The base of a table-top kitchen robot is a welded frame of 25 mm angle, 438 × 388 mm outside. It needs a bottom. Positions are from the frame's centre, x to the right and y to the rear.

- Four feet with M10 studs screw into the frame at x ±205, y ±145.
- The frame has M4 threads at (0, ±180).
- A cable cover inside stands on the floor, with M4 nuts at (−110, −92) and (136, −92). Its foot covers the floor from x −135 to 163 and y −100 to −82, and its roof reaches from there back to y 57.
- Wiping water drips through slots in the deck, over an area of about 245 × 100 mm around (88, −77). It must not collect.
- Motors and electrics inside need cool air from below, also under the torso, around (−68, 115).
- It carries no load but the cable cover. Steam and flour are always about.
- 400 a year.

Nothing heavy rests on this part, so 1 mm aluminium 5052 is enough, and it doesn't rust where water drips on it. It is a flat laser-cut sheet of 438 × 388 mm, as large as the frame, with its edges brushed.

The four feet clamp it: their studs pass through 10.5 mm holes. Two M4 screws hold the middle of the long sides, and two more holes take the cable cover.

Water and air use the same openings. Ten slots, each 103 × 5 mm, lie under the deck's slots, and eight of 70 × 5 mm under the torso. Together they open about 78.5 cm², of which the foot of the cable cover shuts 7.2 and leaves 71.3. The front row has a pitch of 23 mm and the rear one of 24 mm, which leaves 18 and 19 mm of metal between slots, and one screw of the cable cover fits between two of the front ones.

The water sets the size of the front row. Eight slots like those under the torso would span only 173 × 70 mm of the wet 245 × 100 mm, and in front of the cable cover only 12 mm of seven of them would be open. The sheet is level, so water would stand beside them. The front slots therefore reach forward to y −130, which opens 30 mm of eight of them in front of the cable cover, and back to y −27, since water falls that far back to the right of it. There the last two slots take it. The last one ends at x 193.5, just short of the frame's angle, which covers the floor from x 194. On the left the wet area goes 16.5 mm past the first slot, which is less than the metal between two slots.

The model, in OpenSCAD:

```openscad
// Floor, with its underside at z = 0. x counts from the frame's centre, but y from the front of the shell round the frame: the frame's centre is at y = 197.

$fn = 96;

SKIN = 1;
CLEARANCE_4 = 4.5;
CLEARANCE_10 = 10.5;
BASE_W = 442;
BASE_D = 392;
SHELL_GAP = 2;  // between the frame and the shell's front
FRAME_Y0 = SKIN + SHELL_GAP;
FRAME_Y1 = BASE_D - SKIN;
FRAME_W = BASE_W - 4 * SKIN;
FRAME_D = FRAME_Y1 - FRAME_Y0;
FRAME_Y = (FRAME_Y0 + FRAME_Y1) / 2;
RAIL_GAUGE = 14;
FOOT_SPAN = 290;
SLOT_XS = [-35, 210];
TORSO_X = -68;
TORSO_R = 80;
TORSO_Y = BASE_D - TORSO_R;
DRAIN_YS = [67, 170];  // water drips from the deck's slots from y = 69 to 170
DUCT_Y = 114;
DUCT_FOOT = 16;
DUCT_FOOT_XS = [-110, 136];

function pair(span, middle = 0) = [middle - span / 2, middle + span / 2];

function grid(across, along, x = 0, y = 0) =
    [for (a = pair(across, x), b = pair(along, y)) [a, b]];

FEET_AT = grid(FRAME_W - 2 * RAIL_GAUGE, FOOT_SPAN, 0, FRAME_Y);
FLOOR_SCREWS_AT = [for (y = pair(FRAME_D - 2 * RAIL_GAUGE, FRAME_Y)) [0, y]];
DUCT_FEET_AT = [for (x = DUCT_FOOT_XS) [x, DUCT_Y - SKIN - DUCT_FOOT / 2]];

module panel(x0, x1, y0, y1, radius) {
    offset(r = radius)
        translate([x0 + radius, y0 + radius])
            square([x1 - x0 - 2 * radius, y1 - y0 - 2 * radius]);
}

module holes(d, points) {
    for (p = points)
        translate(p)
            circle(d = d);
}

// a centred row of slots that run along y
module slots(count, pitch, length, width) {
    for (i = [0 : count - 1])
        translate([(i - (count - 1) / 2) * pitch, 0])
            hull()
                for (y = pair(length - width))
                    translate([0, y])
                        circle(d = width);
}

linear_extrude(SKIN)
    difference() {
        panel(-FRAME_W / 2, FRAME_W / 2, FRAME_Y0, FRAME_Y1, 3);
        holes(CLEARANCE_10, FEET_AT);
        holes(CLEARANCE_4, concat(FLOOR_SCREWS_AT, DUCT_FEET_AT));
        // air comes in, and what gets through the deck drains out
        translate([(SLOT_XS[0] + SLOT_XS[1]) / 2, (DRAIN_YS[0] + DRAIN_YS[1]) / 2])
            slots(10, 23, DRAIN_YS[1] - DRAIN_YS[0], 5);
        // the same under the torso
        translate([TORSO_X, TORSO_Y])
            slots(8, 24, 70, 5);
    }
```
